Upright shaft of a toy's drive: it takes torque from a worm wheel above to a bevel pinion below, and the swivelling turntable hangs on it. Heights are in mm above the floor.

- Pinion: 3.15 bore, from 12.5 to 18.8, slid on from above. The drive axle's centre is at 9, and the pinion must not drop toward it.
- Turntable bearing: 3.15 bore, 19 to 21.7.
- Gearbox bearing: 3.15 bore, 41 to 46.25.
- Worm wheel: hexagon bore 2.56 across flats, 46.55 to 58.0. It must come off by hand for service.
- Retaining clip: DIN 6799 size 1.9, 0.5 thick, resting just above the worm wheel.
- Torque 13 mN m in use, 35 mN m stalled, at 267 rpm.
- A child may pull the turntable down with 90 N.
- Make 100,000 a year.

A head, a hexagon and stepped diameters would waste time and bar if cut from solid. In C10C steel they can be cold headed: journal, hexagon and tip are extruded, the head is upset and the pinion's knurl is rolled. Only the clip groove is turned. Nickel plating protects it.

The head is 4.6 across and 0.9 thick and carries the pinion from below. Above it a 3.2 seat grips the pinion's 3.15 bore. It ends at 18.2, short of the turntable bearing, so no knurl runs in plastic. The 3.0 journal then serves both bearings.

The hexagon is 2.5 across flats, which gives the worm wheel a slip fit. The flats run up to 57.6, where the taper has come down to the tip, 2.49 across and so just inside them. If they stopped at 57.5, where the taper is still 2.59 across, they would leave a ridge that is 0.03 too wide for the wheel's 2.56 bore and can't be extruded. At stall even the hexagon sees only about 12 MPa. The 90 N pull is the harder case: the 1.9 groove core takes 32 MPa, and the shoulder above the clip about 60 MPa. The tip stands 1.5 above the groove.

The part in FreeCAD (millimetres):

```python
"""Spindle."""

import math

import FreeCAD as App
import Part
from FreeCAD import Vector

WALL = 1.5
LEAD_IN = 0.3
BAY_ROOF = 39.2
GEAR_W = 4
GEAR_HUB = 1.5
BEVEL_TOE = 3.5
DRIVE_R = 9
MOTOR_FLATS = 15.1
CASE_LOW = BAY_ROOF + WALL + 0.3
GEAR_Z = CASE_LOW + WALL + MOTOR_FLATS / 2
CASE_TOP = GEAR_Z + MOTOR_FLATS / 2 + 0.15
SPINDLE_D = 3
SPINDLE_HEAD = (4.6, 0.9)
SPINDLE_SEAT = (3.2, 5.7)
SPINDLE_HEX = 2.5
CLIP_GROOVE = 1.9
CLIP_T = 0.5
SPINDLE_LOW = DRIVE_R + BEVEL_TOE - SPINDLE_HEAD[1]
HUB_LOW, HUB_TOP = GEAR_Z - GEAR_W / 2 - GEAR_HUB, CASE_TOP + 0.25  # the clip goes on from the side, over the rim of the case
CLIP_Z = HUB_TOP + 0.1
SPINDLE_TOP = CLIP_Z + 2


def spindle_profile():
    """Its half section as headed, at its height over the floor: head, pinion seat, journal, the round of the hexagon, tip."""
    (head, thick), (seat, long), r, tip = SPINDLE_HEAD, SPINDLE_SEAT, SPINDLE_D / 2, SPINDLE_HEX / 2 - 0.005  # the tip lies just inside the flats
    under = SPINDLE_LOW + thick
    return [(0, SPINDLE_LOW), (head / 2 - LEAD_IN, SPINDLE_LOW), (head / 2, SPINDLE_LOW + LEAD_IN), (head / 2, under), (seat / 2, under),
            (seat / 2, under + long), (r, under + long + LEAD_IN), (r, HUB_TOP - 0.9), (tip, HUB_TOP - 0.4), (tip, SPINDLE_TOP - LEAD_IN),
            (tip - LEAD_IN, SPINDLE_TOP), (0, SPINDLE_TOP)]


points = [Vector(r, 0, z) for r, z in spindle_profile()]
spindle = Part.Face(Part.makePolygon(points + points[:1])).revolve(Vector(0, 0, 0), Vector(0, 0, 1), 360)

hex_length = HUB_TOP - 0.4 - HUB_LOW  # up to the end of the taper, so that no ridge is left
hex_r = SPINDLE_HEX / 2 / math.cos(math.radians(30))
corners = [Vector(hex_r * math.cos(math.radians(60 * i)), hex_r * math.sin(math.radians(60 * i)), HUB_LOW) for i in range(6)]
hexagon = Part.Face(Part.makePolygon(corners + corners[:1])).extrude(Vector(0, 0, hex_length))
spindle = spindle.cut(Part.makeCylinder(SPINDLE_D, hex_length, Vector(0, 0, HUB_LOW)).cut(hexagon))

groove_low = Vector(0, 0, CLIP_Z - 0.05)
groove = Part.makeCylinder(SPINDLE_D, CLIP_T + 0.05, groove_low).cut(Part.makeCylinder(CLIP_GROOVE / 2, CLIP_T + 0.05, groove_low))
spindle = spindle.cut(groove)

result = spindle.removeSplitter()
Part.show(result)
```
